This is the visible skin of an amplifier's front panel. The panel is 12 mm plywood, 555 × 550 mm, with its front edge rounded to 3 mm. Its window is a parallelogram 454 mm wide and 422 mm high that leans 8°, centred 32 mm below the panel's middle. The window's corners have a 44 mm radius and its front edge is rounded to 8 mm. Screws enter the panel from behind, as close as 17 mm to its outer edge and 15 mm to the window. The back is clamped against another panel, and piping is glued round both outlines. 150 a year.

Both the outer edge and the window have to look finished from the front, so the cloth must pass round each and be held behind. It is 1 mm thick, stretched over the face in one piece, glued, and cut out at the window.

On the back it is turned in 10 mm along both outlines. That gives the glue a margin to hold, and ends 7 mm short of the nearest screw centres along the outer edge and 5 mm short at the window. The screws therefore go into bare plywood and can't wind up the cloth. The middle of the back stays uncovered. At the window the cloth follows the 8 mm rounding and the large corners, which it can do without a sharp fold on the visible side.

CAD program (FreeCAD, mm):

```python
"""Front covering."""

from math import cos, radians, tan

import FreeCAD as App
import Part
from FreeCAD import Vector

WIDTH = 600
HEIGHT = 595
WALL = 18
CLOTH = 1
FRONT_TURN_IN = 10
INSIDE_W, INSIDE_H = WIDTH - 2 * WALL, HEIGHT - 2 * WALL
PLY = 12
BEAD = 2.5
FRONT_W, FRONT_H = (size - 4 * CLOTH - 2 * BEAD for size in (INSIDE_W, INSIDE_H))
FRONT_R, FRONT_EDGE_R = 4, 3
WINDOW_W, WINDOW_H, WINDOW_DROP, WINDOW_LEAN, WINDOW_R, WINDOW_EDGE_R = 454, 422, 32, 8, 44, 8


def upright_edges(shape):
    return [e for e in shape.Edges if abs(e.tangentAt(e.FirstParameter).z) > 0.99]


def top_face(shape):
    return max(shape.Faces, key=lambda f: f.CenterOfMass.z)


def window(base, thickness, grow=0):
    half, lean = WINDOW_W / 2 + grow / cos(radians(WINDOW_LEAN)), tan(radians(WINDOW_LEAN))
    high = WINDOW_H / 2 + grow
    points = [
        Vector(x * half + y * high * lean, y * high - WINDOW_DROP, base)
        for x, y in ((-1, -1), (1, -1), (1, 1), (-1, 1))
    ]
    outline = Part.makePolygon(points + points[:1])
    block = Part.Face(outline).extrude(Vector(0, 0, thickness))
    return block.makeFillet(WINDOW_R + grow, upright_edges(block))


def front_panel(base, thickness, grow=0):
    width, height = FRONT_W + 2 * grow, FRONT_H + 2 * grow
    panel = Part.makeBox(width, height, thickness, Vector(-width / 2, -height / 2, base))
    panel = panel.makeFillet(FRONT_R + max(grow, 0), upright_edges(panel))
    return panel.cut(window(base, thickness, -grow))


def front_blank(grow=0):
    panel = front_panel(-grow, PLY + 2 * grow, grow)
    top = top_face(panel)
    outer = top.OuterWire
    window_edges = [e for wire in top.Wires if not wire.isSame(outer) for e in wire.Edges]
    panel = panel.makeFillet(WINDOW_EDGE_R + grow, window_edges)
    outer_edges = top_face(panel).OuterWire.Edges
    return panel.makeFillet(FRONT_EDGE_R + grow, outer_edges)


covered = front_blank(CLOTH)
wood = front_blank()
bare = front_panel(-2 * CLOTH, 4 * CLOTH, -FRONT_TURN_IN)

result = covered.cut(wood).cut(bare)
Part.show(result)
```
